- Closes the gap between a mower's fixed chassis floor and the cutter housing, which moves up and down through it.
- Radii are from the cutter's axis; heights are above the lawn at the middle setting.
- Cutter housing: radius 31.3 mm, flat foot at 65.7 mm. From 90 mm upward a key, 3 mm wide, stands out on one side to 34.9 mm radius. A guard plate under it leaves a 1.2 mm clamping gap, outside a boss of 23.9 mm radius.
- Chassis floor: underside at 100 mm. A clamp ring leaves a 1.6 mm gap there, from 51.2 to 57.2 mm radius.
- Free space between: above the guard plate at 64.5 mm, inside 51.2 mm radius.
- Motion: the cutter, with its guard, moves 10 mm up and 10 mm down. It doesn't turn.
- Wet clippings, water jets, frost, warmth from a motor. 40,000 a year.

A sliding seal would drag on the height setting and collect clippings. A rubber fold clamped at both rims has nothing that rubs. EPDM stands the wet, frost and warmth, and compression moulding suits a thin ring with one deep fold.

The wall is 1.5 mm. It rises from the cutter's foot, turns down at about 41 mm radius, turns again at 46 mm and climbs to the floor. Measured along the rubber that is roughly 70 mm. At the lowest setting the clamped rims are less than 50 mm apart, so the fold opens without stretching.

The rims are flat flanges. The inner one is 1.5 mm thick in a 1.2 mm gap and the outer one 2 mm in 1.6 mm, so both are squeezed by 20 %. The inner leg stands about 3 mm clear of the housing and of its key.

The fold's crest is only 6 mm under the floor, so at the top setting it must roll flatter. Its life there is to be tested.

CAD program (CadQuery, mm):

```python
"""Bellows. A rolling fold between the motor cup and the floor of the tub."""

import cadquery as cq

FLOOR_Z = 100
CUP_Z = 65.7


def outline(points):
    """A closed sketch through (u, v) or (u, v, corner radius)."""
    corners = [p[:2] for p in points]
    sketch = cq.Sketch().polygon(corners + corners[:1])
    for u, v, radius in (p for p in points if len(p) == 3):
        corner = cq.selectors.NearestToPointSelector((u, v, 0))
        sketch = sketch.reset().vertices(corner).fillet(radius)
    return sketch.reset()


def section(points):
    """Half of a round piece, (radius, z), to be revolved about Z."""
    return cq.Workplane("XZ").placeSketch(outline(points))


BELLOWS_WALL = 1.5

z0, z1, t = CUP_Z - 1.35, FLOOR_Z - 1.8, BELLOWS_WALL
result = section([(24.3, z0), (35.5, z0, 3), (39.6, 92.5, 1.2), (42.4, 92.5, 1.2), (43.2, 78, 2.7), (49.2, 78, 2.7), (50.3, z1, 0.6), (56.5, z1), (56.5, z1 + 2),
                  (48.9, z1 + 2, 2), (47.8, 78 + t, 1.2), (44.6, 78 + t, 1.2), (43.8, 92.5 + t, 2.6), (38.3, 92.5 + t, 2.6), (34.2, z0 + t, 1.6), (24.3, z0 + t)]
                 ).revolve(360, (0, 0, 0), (0, 1, 0))
```
